This one is the top side member of a steel pallet 1,300 mm long. When empties are stacked, the next pallet's runner, 85 mm wide, stands on it along its whole length, flush with the pallet's side. At most four pallets of 35 kg stand on one pair.

Three upright cross plates carry it, one in the middle and one 575 mm to each side. Their main edge is 25 mm below the pallet's top, and tongues on them can be cut to fit inside your part. At both ends a 50 mm tube stands upright, its axis 42 mm from the end and midway across the width. Loose posts drop into it from above, so it must come up level with the top.

It lives out in wet cement. Fourteen a machine, 168 a year.

A channel with its legs down gives a flat top for the runner above, sheds water and hides the cross plates' tongues. It is laser-cut from 2.5 mm S235 and folded twice, 85 mm wide to match that runner. The 25 mm legs come down to the cross plates' main edge, where they can rest and be welded.

Four pallets put 687 N on each slat. Spread over the length, that bends a 575 mm span with 22 N m, or 26 MPa at a section modulus of 0.84 cm³. The sheet could carry more; it also has to stand rough handling.

Two 50.4 mm holes let the tubes through with 0.2 mm all round, close enough to locate and weld them. Each hole leaves 17 mm of sheet to the sides and the end, so it stays clear of the bends and can be cut in the flat.

The model, in CadQuery:

```python
"""Edge slat."""

import cadquery as cq

ENDS = (1, -1)  # front, rear
BEND_R = 2.5  # inner bend radius
PALLET_L = 1300
SLAT_T = 2.5
SLAT_H = 25
EDGE_W = 85
SOCKET_D = 50
SOCKET_X = 608


def slat(width):
    """A folded channel along x, its back at z = 0 and its legs hanging."""
    t, r = SLAT_T, BEND_R
    base = cq.Workplane("XY", origin=(0, 0, -SLAT_H))
    inside = (
        base.box(PALLET_L, width - 2 * t, SLAT_H - t, centered=(True, True, False))
        .edges("|X and >Z")
        .fillet(r)
    )
    return (
        base.box(PALLET_L, width, SLAT_H, centered=(True, True, False))
        .edges("|X and >Z")
        .fillet(r + t)
        .cut(inside)
    )


sockets = (
    cq.Workplane("XY")
    .pushPoints([(e * SOCKET_X, 0) for e in ENDS])
    .circle((SOCKET_D + 0.4) / 2)
    .extrude(-SLAT_T)
)

result = slat(EDGE_W).cut(sockets)
```
